The upper frame of a small sweeper has two hoops of 30 mm square tube, one behind the other. This member ties them together at four places: two at the top and two at the sides.

- The hoops' facing sides are 820 mm apart, and the member is welded between them.
- At the top, a sheet lies on both members and laps the rear hoop by 6 mm, so their upper faces must be flush, with the member centred on the hoop's tube.
- At the sides, 18 mm round studs for the body panels are welded to the outer face, which must be flat.
- Worst load: 700 N at mid-length on a top member, from a water tank and a fan hung below, bumps included.
- 800 a year, all alike.

Square box tube of 30 x 30 x 2 mm, in mild steel, matches the hoops. Centred on them it is flush on every side, and it gives the studs a flat face. It is sawn square to 820 mm, with no holes or notches, so one stop on the saw serves all four places. It is welded in and powder-coated with the frame.

Taken as resting freely on its ends, it sees 700 × 820 / 4 = 143,500 Nmm. The section's modulus, with its rounded corners, is about 1,815 mm³, so the stress is 79 MPa, a third of yield. The welded ends lower it further.

The model, in build123d:

```python
"""Long tube. It lies level in the frame, but is drawn upright: its length runs up z from one sawn end."""

from build123d import *

TUBE = (30, 30, 2)
HOOP_X = (-320, 530)
UP = (0, 0, 1)
BASE = (Align.CENTER, Align.CENTER, Align.MIN)


def facing(origin, z, x=None):
    """A place whose z points a given way."""
    z = Vector(z).normalized()
    x = Vector(x or ((0, 1, 0) if abs(z.X) > 0.95 else (1, 0, 0)))
    return Location(Plane(origin, x - z * x.dot(z), z))


def spot(place, *at):
    return (place * Pos(*at or (0, 0, 0))).position


def way_of(place, way=UP):
    return spot(place, *way) - place.position


def prism(sketch, z0, z1, mode=Mode.ADD, place=Location()):
    extrude(place * Pos(0, 0, z0) * sketch, z1 - z0, dir=way_of(place), mode=mode)


def placed(places):
    return [p if isinstance(p, Location) else Pos(*p) for p in places]


def rounds(d, z0, z1, places=((0, 0),), mode=Mode.ADD):
    with Locations(*[p * Pos(0, 0, z0) for p in placed(places)]):
        Cylinder(d / 2, z1 - z0, align=BASE, mode=mode)


def holes(d, places=((0, 0),), z0=-20, z1=20):
    rounds(d, z0, z1, places, Mode.SUBTRACT)


def box_section(w, h, wall):
    with BuildSketch() as sketch:
        RectangleRounded(w, h, 2 * wall)
        RectangleRounded(w - 2 * wall, h - 2 * wall, wall, mode=Mode.SUBTRACT)
    return sketch.sketch


section = TUBE
length = HOOP_X[1] - HOOP_X[0] - TUBE[0]
drilled = ()

with BuildPart() as part:
    prism(box_section(*section), 0, length)
    for d, z, way in drilled:
        holes(d, [facing((0, 0, z), way)], -40, 40)

result = part.part
```
